- Sits between the hot aluminium plate of an indium bonding table and the end of an M16 steel levelling screw. It carries the plate and keeps its heat out of the screw.
- Datum is the plate's flat underside. The screw points up, and its flat end is 14.8 across inside the chamfer. It turns under the part during levelling.
- The plate reaches 300 °C and slides about 12 mm over the part as it grows. The steel bed below stays near 50 °C.
- Worst load is 4 kN down. With friction of 0.3 that adds 1.2 kN sideways.
- The part stands in a 38 hole through the insulation. A steel bush begins 45 below the plate, and levelling takes up to 3 of that.
- 400 are needed a year.

The cap has to carry 4 kN at 300 °C, let the plate slide, and pass little heat. Steatite does all three, and 400 a year pay for a simple pressing die. One blind bore along the press axis is all the shape it needs.

Over the screw's end are 12 mm of solid ceramic. Heat enters over the top face, 34 across, and narrows to the screw's end, so the mean section is about pi x 17 x 7.4 = 395 mm2. It passes about 2.5 x 0.000395 / 0.012 = 0.082 W/K, or 21 W at 250 K. The mean pressure on the screw's end is 4000 / 172 = 23 MPa, and a ceramic is strong in compression.

A skirt 8 deep, bored 16.4, keeps the cap on the screw yet lets the screw turn. The whole cap is 20 high, so friction shifts the load by at most 0.3 x 20 = 6 mm. That is inside the 7.4 radius of the screw's end, and the cap can't tip.

The outside is 36, which leaves 1 all round in the insulation. A 1 mm chamfer keeps a sharp ceramic edge off the sliding aluminium.

The model, in build123d:

```python
"""Jack cap. Z points up; z = 0 is the screw's end, 12 below the plate's underside."""

from build123d import *

JACK_CAP_D, JACK_CAP_T, JACK_CAP_SKIRT, JACK_CAP_BORE = 36, 12, 8, 16.4
LEAD_IN = 1
CUT = Mode.SUBTRACT


def disc(d, z0, z1, at=((0, 0),), plane=Plane.XY, mode=Mode.ADD):
    """Round bosses between two levels of a plane."""
    with BuildSketch(plane.offset(z0)) as outline:
        with Locations(*at):
            Circle(d / 2)
    extrude(outline.sketch, z1 - z0, mode=mode)


def holes(d, z0, z1, at=((0, 0),), plane=Plane.XY):
    disc(d, z0, z1, at, plane, CUT)


def rim(part, level):
    """The outer edges of the piece's lowest (0) or highest (-1) face."""
    return part.faces().sort_by(Axis.Z)[level].outer_wire().edges()


with BuildPart() as p:
    disc(JACK_CAP_D, -JACK_CAP_SKIRT, JACK_CAP_T)
    chamfer(rim(p, -1), LEAD_IN)
    holes(JACK_CAP_BORE, -JACK_CAP_SKIRT, 0)

result = p.part
```
